Two brackets stand side by side on each foot of a motion platform, and the legs on them push them together or pull them apart. Three of these parts join each pair, between facing steel side plates that are 12 mm thick, stand 116 mm apart and have 20.3 mm holes; a single one may have to take 11 kN in either direction in an overrun. They also set the distance between the plates while the brackets are put together, and nothing may stand out on the far side of a plate. Yearly need: 270.

The distance has to come from the part itself, so I turn a rod with a shoulder at each end, 116 mm from one to the other. The shoulders are 30 mm across, against holes of 20.3 mm, which gives the plates a broad square stop. Between them the rod is 26 mm thick.

A 20 mm spigot enters each hole with 0.3 mm of play and a 1 mm chamfer to find its way. It is 10 mm long in a 12 mm plate, so it ends 2 mm below the far face, and the weld fills that recess and stays inside the plate. The spigot is the rod's thinnest section: 11,000 / (π/4 x 20²) = 35 MPa, little for S235, which I choose because it welds without preheating. The weld is loaded harder, since a pull reaches the plate only through its 2 mm of depth round the hole: 11,000 / (π x 20.3 x 2) = 86 MPa in shear, where S235 yields at 235 / √3 = 136 MPa. That holds, as long as the weld fills the recess all round. Turning gives both shoulders and spigots from plain 30 mm bar.

CAD program (CadQuery, mm):

```python
"""Tie rod."""

import cadquery as cq

CHEEK = 12
LEAD = 0.5
BRACKET_X, BRACKET_W = 121, 102
TIE_D, TIE_COLLAR_D, TIE_COLLAR_L, TIE_SPIGOT_D, TIE_SPIGOT_L = 26, 30, 20, 20, 10
TIE_L = 2 * (BRACKET_X - BRACKET_W / 2 - CHEEK)


def boss(d, z0, z1):
    return cq.Workplane("XY", origin=(0, 0, z0)).circle(d / 2).extrude(z1 - z0)


end = TIE_L / 2 + TIE_SPIGOT_L
result = (
    boss(TIE_D, 0, TIE_L / 2)
    .union(boss(TIE_COLLAR_D, TIE_L / 2 - TIE_COLLAR_L, TIE_L / 2))
    .union(boss(TIE_SPIGOT_D, 0, end))
    .faces(">Z")
    .edges()
    .chamfer(2 * LEAD)
    .mirror("XY", union=True)
)
```
